- Turns the small pull of a pressure tube into pointer movement: 22.5° here must give 270° at the pinion.
- Datum: arbor axis, pinion at 0°, counterclockwise positive from the front. It turns counterclockwise as pressure rises.
- Pinion: 17 teeth, module 0.3, 33.2 mm away.
- Arbor: 3.02 mm seat, collar behind.
- Link: pulls through an M2 screw whose lever stands at 187° at rest. Tubes differ, and they pull this screw 3.2 to 4.7 mm for full scale; the workshop adjusts for that. The screw's nut lies behind and has an 8.3 mm groove to keep it from turning.
- A fixed 4 mm pillar stands 20.2 mm away at 0°. A 660 kPa surge, 24.5° from rest, must pass freely; soon after, movement must stop with teeth still in mesh.
- Tooth load: under 0.1 N.
- Dies can't pierce gaps narrower than the sheet is thick.
- 10,000 a year.

A 12 to 1 step-up from a 17-tooth pinion needs a 204-tooth wheel, but only a small part of it is ever used. This is a sector with 33 teeth, blanked from 1.21 mm 304.

The tooth gaps are about 0.49 mm wide at the pitch line, too narrow to pierce in this sheet. They are hobbed, located from the reamed 3 mm bore so that they run true to the arbor.

The pillar passes through a window in the sector. One side of the window meets it at 25° from rest, just beyond the surge, so the pillar is the overload stop. The other side keeps 6° clear at rest. The window spans 42°, and the 58° of rim encloses it.

The tail carries a 2.2 mm slot for the link screw, with levers from 8 to 12 mm. At 22.5°, or 0.393 rad, those suit pulls of 3.1 to 4.7 mm. The tail is 8 mm wide, so the nut's groove straddles it and no spanner is needed behind.

CAD program (CadQuery, mm):

```python
"""Sector. Arbor axis on the origin, back face on z = 0, front toward +z.

+x is the middle of the toothed rim. At rest it stands at -12.5 degrees from the pinion, so angles here are 12.5 more than the brief's.
"""

from math import acos, asin, atan2, cos, degrees, dist, hypot, pi, radians, sin, tan
import cadquery as cq

PLATE_T = 1.21
PAD_X = -5.5
POCKET_DEPTH = 2
TUBE_R = 58
TUBE_ARC = 240
TUBE_LEAD = 4
CAP_W = 8
CAP_EYE = 10
LINK_L = 42
LEVER = 9.8
MODULE, PINION_TEETH, WHEEL_TEETH, BACKLASH = 0.3, 17, 204, 0.03  # gears, 12 to 1
MESH_ROOM = 0.05  # the gears stand this much further apart, so they never bind; the hairspring takes up the play
SLANT = -30
SHAFT_D = 3
SECTOR_TEETH, SECTOR_HUB, SECTOR_RIM, SWING, SPAN_SLOT = 33, 10, 3.5, 25, (8, 12)  # sector
STUD_D = 4
PILLARS = (-11, 13)
M2_CLEAR = 2.2


def polar(r, angle, about=(0, 0)):
    return about[0] + r * cos(radians(angle)), about[1] + r * sin(radians(angle))


def bearing(a, b):
    return degrees(atan2(b[1] - a[1], b[0] - a[0]))


def corner(a, b, opposite):
    """Angle between sides a and b of a triangle."""
    return degrees(acos((a * a + b * b - opposite ** 2) / (2 * a * b)))


POCKET_X = PAD_X + POCKET_DEPTH
CENTRES = MODULE * (WHEEL_TEETH + PINION_TEETH) / 2 + MESH_ROOM
ARBOR = polar(CENTRES, SLANT)
TUBE_CENTRE, TIP_AT = (POCKET_X - TUBE_LEAD, 0), 270 - TUBE_ARC
TIP = polar(TUBE_R, TIP_AT, TUBE_CENTRE)
TIP_PIN = polar(CAP_EYE, TIP_AT - 90, TIP)
LEVER_AT = bearing(ARBOR, TIP_PIN) - corner(LEVER, dist(ARBOR, TIP_PIN), LINK_L)
SECTOR_AT = SLANT + 180 - SWING / 2


def tooth_gap(teeth):
    """The gap of a 20 degree involute gear, on +x."""
    r = MODULE * teeth / 2
    base, root, tip = r * cos(radians(20)), r - 1.25 * MODULE, r + 1.2 * MODULE

    def flank(at, side):
        roll = acos(base / at)
        return polar(at, side * degrees((pi * MODULE + BACKLASH) / (4 * r) + tan(roll) - roll - tan(radians(20)) + radians(20)))

    return (
        cq.Workplane("XY")
        .moveTo(*flank(root, -1))
        .threePointArc(flank(r, -1), flank(tip, -1))
        .lineTo(*flank(tip, 1))
        .threePointArc(flank(r, 1), flank(root, 1))
        .close()
        .extrude(PLATE_T)
    )


def sector_blank():
    rim, half = MODULE * (WHEEL_TEETH + 2) / 2, 180 * SECTOR_TEETH / WHEEL_TEETH
    tail = LEVER_AT - SECTOR_AT
    stop = SWING / 2 + degrees(asin(STUD_D / 2 / (CENTRES - PILLARS[1])))

    def wedge(start, r, low, high):
        return (
            cq.Workplane("XY")
            .moveTo(*start)
            .lineTo(*polar(r, low))
            .threePointArc((r, 0), polar(r, high))
            .close()
            .extrude(PLATE_T)
        )

    def tail_slot(at, length, width):
        return (
            cq.Workplane("XY")
            .transformed(rotate=(0, 0, tail))
            .center(at, 0)
            .slot2D(length + width, width)
            .extrude(PLATE_T)
        )

    # one side meets the pillar a tenth past full scale
    window = wedge((0, 0), rim - SECTOR_RIM, -stop, stop + 6).edges("|Z").fillet(2.5)
    return (
        wedge((1 - SECTOR_HUB / 2, 0), rim, -half, half)
        .union(cq.Workplane("XY").circle(SECTOR_HUB / 2).extrude(PLATE_T))
        .union(tail_slot(SPAN_SLOT[1] / 2, SPAN_SLOT[1], CAP_W))
        .edges("|Z")
        .filter(lambda e: abs(hypot(e.Center().x, e.Center().y) - SECTOR_HUB / 2) < 0.01)
        .fillet(1.5)
        # sets the span, for tubes that open 2.5 to 3.6 degrees
        .cut(tail_slot(sum(SPAN_SLOT) / 2, SPAN_SLOT[1] - SPAN_SLOT[0], M2_CLEAR))
        .cut(window)
        .cut(cq.Workplane("XY").circle(SHAFT_D / 2).extrude(PLATE_T))
    )


gap, pitch = tooth_gap(WHEEL_TEETH).val(), 360 / WHEEL_TEETH
gaps = (
    cq.Workplane("XY")
    .polarArray(0, -pitch * SECTOR_TEETH / 2, pitch * SECTOR_TEETH, SECTOR_TEETH + 1)
    .eachpoint(lambda loc: gap.moved(loc))
)
sector = sector_blank().cut(gaps)

result = sector
```
